We need the tube from which a drone's parachute is shot, 50 a year. Heights are from the frame's mid-plane. The tube passes 105 mm holes in the frame, each with six notches 22 mm wide that reach out to 74 mm from the centre, the first at 30 degrees from aft. It stands on the top plate at 24.5 mm, over six M4 points on a 66 mm radius, midway between the notches. A 99.6 mm breech closes its foot and is held by six radial M4 screws at -58 mm. A 99.6 mm piston pushes the canopy up with 4 bar, which recoils with 3.1 kN; it must stay inside. Four 3 mm cords leave through the wall at 111 mm, toward posts at ±55, ±110 mm. A push-on lid of 104.4 mm bore seals on top, from 130 to 148 mm. The body's dome, with a 109.6 mm hole and its top at 129 mm, rests on a 4 mm foam ring and is kept by a 0.8 mm spring clip. A circuit board with holes at 54 x 46 mm sits 94 mm aft, at 76 mm, over its 6 mm cell.

Pressure asks little: with a 100 mm bore and a 1.6 mm wall, the hoop stress is 0.4 x 50 / 1.6 = 12.5 MPa. The many things attached to the tube decide the process. Printed in PA12 powder, ears, grooves, cord holes and board shelf come in one piece.

Six ears, 6 mm thick, share the recoil at about 520 N each. Two gussets 22 mm high on each carry it into the wall, which is thickened there. At 98 mm the bore narrows to 96 mm. This shoulder stops the piston below the cords, which would otherwise be cut. The cord holes are 6 mm, and a thicker band surrounds them, with a wall of 4.6 mm. Each hole is a half round of 2.3 mm radius, which runs out into both faces where the cords bear. A rounding of 3 mm radius would stop 40 degrees short of the bore's face, and leave an edge just where the cords turn up to the open canopy. The bore's curve would still leave a lip of 0.3 mm at the sides of each hole, and a shallow cone takes it off, for a canopy that pulls aslant.

The top has a groove for a 100 x 2.5 mm O-ring under the lid. Below it are a groove for the clip, a spigot that centres the dome and a ledge for its foam. Two webs and a floor aft carry the board on four bosses, with the cell beneath.

The part in CadQuery (millimetres):

```python
"""Canister."""

import math
import cadquery as cq

ARM_ANGLES = (30, 90, 150, 210, 270, 330)
DOME = ((0, -255, 233, 138, 2.1), (22, -243, 230, 135, 2.2), (46, -222, 220, 130, 2.35), (70, -196, 199, 123, 2.5),
        (94, -165, 167, 113, 2.6), (113, -130, 124, 99, 2.5), (124, -96, 84, 81, 2.3), (129, -62, 60, 60, 2.05))
PLATE_T = 1.5
BLOCK = (8, 52, 46)
POST_XY = (55, 110)
CLEAR = {3: 3.4, 4: 4.5, 5: 5.5}
PILOT = 2.3
FRAME_H = BLOCK[2] / 2 + PLATE_T
CAN_BORE, CAN_WALL, CAN_Z = 100, 1.6, (-64, 144)  # 4 bar at the peak
CAN_D = CAN_BORE + 2 * CAN_WALL
CAN_THROAT, THROAT_Z = 96, 98  # its shoulder stops the piston below the bridle
BRIDLE_Z, BRIDLE_HOLE, BRIDLE_RIB = 111, 6, (59.5, 116, 124.6)  # the rib bears the bridle and the dome's seal: radius, from, to
CAN_EARS, CAN_EAR_R, CAN_BAND = (0, 60, 120, 180, 240, 300), 66, (54, 22, 30)  # band: radius, height over the ears, and with its taper
CAN_EAR_T, CAN_EAR_W, CAN_EAR_TIP, CAN_GUSSET = 6, 22, 73, (3, 15, 30)  # gussets: thickness, pitch, height at the throat's radius, inside the wall
CAN_RING, CAN_RING_Z, CAN_GROOVE = (100, 2.5), 137, 3.4  # the lid squeezes the ring by 0.3; with silicone grease it goes on with 30 N
LID_D = 108.4
DOME_HOLE = LID_D + 1.2  # it passes over the shut lid
DOME_SPIGOT = DOME_HOLE - 0.8
DOME_CLIP = (100, 114, 0.8)
BREECH_SCREW_Z = -58
BREECH_PAD = (54.8, 13, 14)
TERMINATION_X = 94
TERMINATION_Z = 76
TERMINATION_HOLES = (54, 46)
SHELF_WALL, SHELF_FLOOR, SHELF_ROOT, SHELF_BOSS = 1.6, 15, 32, (7, 3)  # floor and root below the board; boss: diameter, height over the webs
CELL = (40, 30, 6)
SIDES = (-1, 1)

POSTS = [(i * POST_XY[0], j * POST_XY[1]) for i in SIDES for j in SIDES]
BRIDLE_ANGLES = [math.degrees(math.atan2(y, x)) for x, y in POSTS]


def shelf():
    """Two webs and a floor on the canister's back, for the termination board and its cell."""
    (length, width), (boss, proud) = TERMINATION_HOLES, SHELF_BOSS
    tip, top, floor = TERMINATION_X + length / 2, TERMINATION_Z - proud, TERMINATION_Z - SHELF_FLOOR
    part = cq.Workplane(origin=(tip - CELL[0] - 6, 0, floor - SHELF_WALL)).box(CELL[0] + 6, width, SHELF_WALL, centered=(False, True, False))
    for side in SIDES:
        web = (
            cq.Workplane("XZ", origin=(0, side * width / 2, 0))
            .polyline([(40, TERMINATION_Z - SHELF_ROOT), (tip, floor - SHELF_WALL), (tip, top), (40, top)])
            .close()
            .extrude(SHELF_WALL / 2, both=True)
        )
        part = part.union(web)
    holes = cq.Workplane(origin=(TERMINATION_X, 0, TERMINATION_Z)).rarray(length, width, 2, 2)
    part = part.union(holes.circle(boss / 2).extrude(-SHELF_FLOOR, combine=False))
    part = part.cut(holes.circle(PILOT / 2).extrude(-10, combine=False))
    return part.cut(cq.Workplane().cylinder(300, CAN_BORE / 2 + 0.5))


def radial(radius, z, angles):
    """Places round the canister, z outward."""
    return [cq.Location((0, 0, 0), (0, 0, 1), a) * cq.Location((radius, 0, z), (0, 1, 0), 90) for a in angles]


r, bore, throat, (low, high) = CAN_D / 2, CAN_BORE / 2, CAN_THROAT / 2, CAN_Z
groove, ears, clip, clip_top = CAN_RING[0] / 2, FRAME_H + CAN_EAR_T, DOME_CLIP[0] / 2, DOME[-1][0] + DOME_CLIP[2]
(band, band_h, taper), (rib, rib_low, rib_high), (under, over) = CAN_BAND, BRIDLE_RIB, (CAN_RING_Z + side * CAN_GROOVE / 2 for side in SIDES)
eye, spigot, (web, pitch, rise) = BRIDLE_HOLE / 2, DOME_SPIGOT / 2, CAN_GUSSET
core = cq.Workplane().cylinder(300, r - 0.5)

ear = (
    cq.Workplane(origin=(throat, 0, FRAME_H))
    .box(CAN_EAR_TIP - throat, CAN_EAR_W, CAN_EAR_T, centered=(False, True, False))
    .edges("|Z and >X")
    .fillet(6)
)
for side in SIDES:
    gusset = (
        cq.Workplane("XZ", origin=(0, side * pitch / 2, 0))
        .polyline([(throat, ears), (CAN_EAR_TIP - web, ears), (throat, ears + rise)])
        .close()
        .extrude(web / 2, both=True)
    )
    ear = ear.union(gusset)
ear = ear.cut(core).cut(cq.Workplane(origin=(CAN_EAR_R, 0, ears)).circle(CLEAR[4] / 2).extrude(-CAN_EAR_T))

flare = (r + 1 - throat) / 2 + 0.02  # half the wall, and a hair more, so that the half round comes out through both faces
# rounds the cord hole; a shallow cone takes off the lip that the bore's curve would leave beside it
fairlead = (
    cq.Workplane("XZ")
    .moveTo(eye + flare, -flare)
    .threePointArc((eye, 0), (eye + flare, flare))
    .lineTo(eye + flare, 5)
    .lineTo(0, 5)
    .lineTo(0, -4)
    .lineTo(eye + 8, -4)
    .close()
    .revolve(360, (0, 0, 0), (0, 1, 0))
)

can = (
    cq.Workplane("XZ")
    .polyline([(r, low), (r, FRAME_H), (band, FRAME_H), (band, ears + band_h), (r, ears + taper), (r, THROAT_Z - 8), (r + 1, THROAT_Z - 4), (r + 1, rib_low - 1), (rib, rib_low + 3), (rib, rib_high),
               (spigot, rib_high), (spigot, clip_top - 1.6), (spigot - 0.6, clip_top - 1), (clip, clip_top - 1), (clip, clip_top), (r, clip_top), (r, under), (groove, under), (groove, over),
               (r, over), (r, high - 1), (r - 0.6, high), (throat + 1, high), (throat, high - 2), (throat, THROAT_Z + bore - throat), (bore, THROAT_Z), (bore, low + 1.6), (bore + 0.6, low)])
    .close()
    .revolve(360, (0, 0, 0), (0, 1, 0))
)
for angle in CAN_EARS:
    can = can.union(ear.rotate((0, 0, 0), (0, 0, 1), angle))
pads = (
    cq.Workplane(origin=(0, 0, low))
    .polarArray(BREECH_PAD[0] - 3, ARM_ANGLES[0], 360, len(ARM_ANGLES))
    .rect(6, BREECH_PAD[1])
    .extrude(BREECH_PAD[2])
    .cut(core)
)
can = can.union(pads)
screw = cq.Workplane().cylinder(10, 2.1)
for place in radial(r, BREECH_SCREW_Z, ARM_ANGLES):
    can = can.cut(cq.Workplane(obj=screw.val().moved(place)))
for place in radial((throat + r + 1) / 2, BRIDLE_Z, BRIDLE_ANGLES):
    can = can.cut(cq.Workplane(obj=fairlead.val().moved(place)))

result = can.union(shelf())
```
